The left tail panel of a drone needs its hinged control surface, moved by a servo. Datum: x = 0 at the lower end of the opening, along the hinge axis; y aft; z out of the upper face.

- The opening is 380 mm long. The fixed tail ends in a round cove, 11.2 mm in diameter, about the hinge axis; the tail there is about 10 mm thick.
- The trailing edge must lie 51 mm behind the axis.
- A 2 mm rod is pushed in along the axis, through bushes 3.5 mm outside and 3 mm long.
- A fixed lug, 2 mm thick and 7.6 mm high, supports the rod at x 199. Its own bush makes it 3 mm wide at the rod.
- The pushrod's ball is 17 mm below the axis, at x 45; its seat faces it from x 48.5. An M2 screw and nut hold it there.
- Travel is 28 degrees up, 20 down.
- Air load is 0.15 N m about the hinge; the servo can push with 47 N.
- 150 a year, outdoors.

A light flap with a horn and bearings built in is a good job for sintered PA12: one hollow piece, no tool.

The section is a teardrop. Its nose has a 4.9 mm radius about the hinge, so the gap to the cove stays 0.7 mm at every angle. Straight flanks run to a trailing edge 1.2 mm thick. The surface is 378 mm long and leaves 1 mm at each end.

Walls are 0.9 mm. The closed section carries the air load to the horn near its lower end with about 1 degree of twist. Ribs stand at both ends, beside the lug and at the horn. The bushes sit in the end ribs and next to the lug, in a 3.7 mm bore; a 3.6 mm slot clears the lug.

The horn is 2.5 mm thick. Its root starts 3 mm behind the hinge, so it clears the fixed tail at full down. A 4.2 mm channel through the ribs lets the powder out.

The part in CadQuery (millimetres):

```python
"""Left ruddervator.

Here x = 0 lies 41 mm beyond the lower end of the opening, and x runs down the panel: the brief's x is -41 less the x used here. y and z are the brief's, from the hinge axis.
"""

import math
import cadquery as cq

NYLON_SKIN = 0.9
SLIP = 0.2  # play of the bushes in their bore
HINGE_BUSH = (3.5, 2.05, 3)
LUG_R, LUG_SLOT = 4, 3.6  # largest radius of a hinge lug, and width of its slot
ARM = 17
HORN_FROM = 3
HORN_TO = 5.5
HORN_ROOT = 3  # a horn's root starts so far behind the hinge, to pass the skin's lip at full down
TAIL_LINK_X = -95
TAIL_FRONT = 744
TAIL_CHORD = 170
TAIL_EDGE = 0.6
TAIL_HINGE = 863
RUDDERVATOR_FROM, RUDDERVATOR_TO, RUDDERVATOR_NOSE, RUDDERVATOR_LUG = -420, -42, 4.9, -240  # x of the upper and the lower end, radius of the nose, x of the lug


def teardrop(x, nose, chord, edge):
    """The section of a control surface about its hinge: a round nose, and flanks to a trailing edge."""
    wedge = math.asin((nose - edge) / chord)
    y, z = nose * math.sin(wedge), nose * math.cos(wedge)
    return (
        cq.Workplane("YZ", origin=(x, 0, 0))
        .moveTo(y, z)
        .threePointArc((-nose, 0), (y, -z))
        .lineTo(chord, -edge)
        .lineTo(chord, edge)
        .close()
    )


def ruddervator_section(x, wall):
    chord = TAIL_FRONT + TAIL_CHORD - TAIL_HINGE
    return teardrop(x, RUDDERVATOR_NOSE - wall, chord - (8 if wall else 0), 0.4 if wall else TAIL_EDGE)


def horn(link_x):
    """The horn of a control surface."""
    side = cq.Workplane("YZ", origin=(link_x + HORN_FROM, 0, 0))
    width = HORN_TO - HORN_FROM
    return (
        side.polyline([(-3.2, -ARM), (3.2, -ARM), (16, -2), (HORN_ROOT, -2)]).close().extrude(width)
        .union(side.center(0, -ARM).circle(3.2).extrude(width))
        .cut(side.center(0, -ARM).circle(1.05).extrude(width))
    )


def control_surface(start, end, section, lugs, link_x):
    """A hollow flap about the x axis, with ribs whose bushes run on the hinge rod; section(x, wall) gives its outline."""
    rib, beside = HINGE_BUSH[2], LUG_SLOT / 2 + HINGE_BUSH[2]
    ribs = sorted([(start, start + rib), (end - rib, end), *((x - beside, x + beside) for x in lugs), (link_x + HORN_FROM - 1, link_x + HORN_TO + 1)])
    flap = section(start, 0).extrude(end - start)
    for (_, a), (b, _) in zip(ribs, ribs[1:]):
        flap = flap.cut(section(a, NYLON_SKIN).extrude(b - a))
    flap = flap.union(horn(link_x))
    for x in lugs:
        flap = flap.cut(cq.Workplane(origin=(x, -5, 0)).box(LUG_SLOT, 2 * (LUG_R + 7), 30))
    bores = cq.Workplane("YZ", origin=(start - 1, 0, 0))
    flap = flap.cut(bores.circle((HINGE_BUSH[0] + SLIP) / 2).extrude(end - start + 2))
    return flap.cut(bores.center(12, 0).circle(4.2 / 2).extrude(end - start + 2))  # lets the powder out


result = control_surface(RUDDERVATOR_FROM, RUDDERVATOR_TO, ruddervator_section, [RUDDERVATOR_LUG], TAIL_LINK_X)
```
